An upright that holds a lit sign above a kiosk's roof.

- Origin: on the upright's axis, at the top of the steel foot plate it stands on; y points to the rear, z up.
- Foot bolts: M8 cap heads, 13 mm across, at x ±86, y -4 and 62.
- The sign's 2 mm steel back plate has to be joined to it, its rear face at y -30. Within x ±80 the sign hides anything from z 60 to z 600.
- Sign: about 20 kg without upright and foot plate, its centre of mass about 60 mm in front of the axis. It reaches up to z 874 and sideways to x -792.
- Somebody may push or pull any point of it with 100 N.
- A lighting cable comes up through the foot and must leave toward the sign at z 294, in a rubber sleeve 20 mm across. Two 2.5 mm leads for the sign's stars come back in through that sleeve and leave by the upright's top.
- 300 a year, indoors.

A pull on the sign's far end twists the upright as well as bending it, so a closed tube is right, and it also hides the cable. I saw it from 140 x 60 x 3 mm box tube in S235 and weld it to foot and sign plate before coating.

The 140 mm width gives the thin sign plate two well-spaced weld lines and still leaves 79.5 - 70 = 9.5 mm beside the bolt heads. The 60 mm depth puts the front face at y -30, against the plate.

Worst bending is fore and aft: 100 N x 874 mm plus 196 N x 60 mm is 99 N m. Over a section modulus of 24,700 mm³ that is 4 MPa. Twist is 100 x 792 = 79 N m, which makes under 2 MPa of shear. Strength is ample; the width for the welds sets the size.

Length is 594 mm, so the top stays hidden. It is left open for the stars' leads, and its sawn edge is deburred. One 20 mm hole goes through the front wall only.

CAD program (CadQuery, mm):

```python
"""Sign post."""

import cadquery as cq

TOP = 1700
POST = (140, 60, 3)
POST_TOP = 2300
FOOT_T = 6
POST_WIRE_Z = 2000

w, d, wall = POST
height = POST_TOP - TOP - FOOT_T

bore = (
    cq.Workplane("XY")
    .rect(w - 2 * wall, d - 2 * wall)
    .extrude(height)
    .edges("|Z")
    .fillet(wall)
)
wire_hole = (
    cq.Workplane("XZ")
    .center(0, POST_WIRE_Z - TOP - FOOT_T)
    .circle(20 / 2)
    .extrude(d / 2)
)

result = (
    cq.Workplane("XY")
    .rect(w, d)
    .extrude(height)
    .edges("|Z")
    .fillet(2 * wall)
    .cut(bore)
    .cut(wire_hole)
)
```
